A thin strip edges each end of a drawer front, where the front would otherwise chip against its opening. It is also a traditional ornament that outlines the drawer.

- It sits in a rebate along the end of the front, 3 mm wide and 6 mm deep from the outer face. Its outside must be flush with the front's end.
- The front is 66.5 mm high.
- At both corners it meets a strip of the same section running along the top or bottom edge. No end grain may show.
- It may stand out from the front by up to 4 mm and must have no sharp edge, as hands brush past it.
- It should read as a darker line against red-brown wood.
- Two per drawer, 600 a year.

Walnut with a dark finish gives the line. The section is 3 mm wide to fill the rebate and 8 mm deep: 6 mm glued in and 2 mm standing proud. The proud edge is a full half-round of 1.5 mm radius, so there is no corner to chip or catch a sleeve.

Both ends are mitred at 45 degrees, from 66.5 mm long on the outside to 60.5 mm on the inside. The neighbouring strips close against the mitres, and no end grain shows.

The section is the same from end to end, so the strip is moulded in long lengths and only the mitres are cut to size. Glue on its back and inner side holds it; a nail could split wood this thin.

CAD program (CadQuery, mm):

```python
"""Short bead."""

import cadquery as cq

APRON_H = 93
RAIL_T = 12
HEAD_GAP = 1.7
TAPE_T = 0.8
DRAWER_H = APRON_H - 2 * RAIL_T - TAPE_T - HEAD_GAP
FRONT_T = 18
BEAD_T, BEAD_SEAT, BEAD_PROUD = 3, 6, 2


def bead_section():
    top = BEAD_SEAT + BEAD_PROUD
    shoulder = top - BEAD_T / 2
    return (
        cq.Workplane("YZ")
        .moveTo(0, 0)
        .lineTo(0, shoulder)
        .threePointArc((-BEAD_T / 2, top), (-BEAD_T, shoulder))
        .lineTo(-BEAD_T, 0)
        .close()
    )


length = DRAWER_H

mitres = (
    cq.Workplane("XY")
    .polyline([(length / 2, 0), (-length / 2, 0), (0, -length / 2)])
    .close()
    .extrude(FRONT_T)
)

strip = bead_section().extrude(length / 2, both=True).intersect(mitres)

result = strip
```
